A log grapple turns on a vertical swivel and must stop at 92° each way, just past its crosswise lock positions. The moving stop is a hardened 20 mm dowel on a 47 mm radius, directly behind the axis when the grapple points ahead. It hangs from a flange whose underside is 15 mm above the boom's deck, and ends 2 mm above the deck with a 1 mm chamfer. The fixed stop belongs on that deck. It must leave the 65 mm swivel sleeve free, and pass a lock tube's 32 mm neck, 65 mm ahead of the axis and 10 mm high, which also needs support against side load. A surrounding guard leaves 98 mm to each side of the axis and 103 mm ahead. A log twisting in the jaws can bring 2.4 kNm against the stop. 300 a year.

At a 47 mm radius, 2.4 kNm becomes 51 kN on the dowel, so contact area decides the shape. I use a single 12 mm S355 plate, laser cut. It leaves 3 mm under the flange and overlaps 9 mm of the dowel's full diameter.

Each end of the plate has a 20.2 mm round seat centred exactly where the dowel stands at 92°. A straight edge would give only line contact; the seat bears over about 15 mm. That is 51 kN / 135 mm² = 380 MPa, slightly above yield, so a badly jammed log may mark it. At 1.65 kNm it is 260 MPa.

One plate serves both ends of the turn, so their spacing comes from the cutting program. It wraps round the front of the swivel with an inner radius of 41 mm, clear of the sleeve. A 32.2 mm hole surrounds the lock tube's neck and stiffens it over its full height above the deck.

The part in CadQuery (millimetres):

```python
"""Stop plate. It has a seat for the flange's dowel at each end of the turn, and backs the lock tube's neck."""

from math import cos, radians, sin
import cadquery as cq

GAP = 0.2
SIDES = (-1, 1)
ARM = 65
TURN = 92
STOP_ARM = 47
STOP_D = 20
STOP_T = 12
STOP_OUTLINE, STOP_INNER = [(7, -64, 3), (45, -64, 15), (100, 0, 24), (45, 64, 15), (7, 64, 3)], 41
LOCK_NECK = 32


def polar(start, length, angle):
    return start[0] + length * cos(radians(angle)), start[1] + length * sin(radians(angle))


plate = cq.Workplane("XY").polyline([c[:2] for c in STOP_OUTLINE]).close().extrude(STOP_T)
for x, y, radius in STOP_OUTLINE:
    plate = plate.edges(cq.selectors.NearestToPointSelector((x, y, STOP_T / 2))).fillet(radius)

inner = cq.Workplane("XY").circle(STOP_INNER).extrude(STOP_T)
seats = (
    cq.Workplane("XY")
    .pushPoints([polar((0, 0), -STOP_ARM, s * TURN) for s in SIDES])
    .circle((STOP_D + GAP) / 2)
    .extrude(STOP_T)
)
neck = cq.Workplane("XY").center(ARM, 0).circle((LOCK_NECK + GAP) / 2).extrude(STOP_T)

result = plate.cut(inner).cut(seats).cut(neck)
```
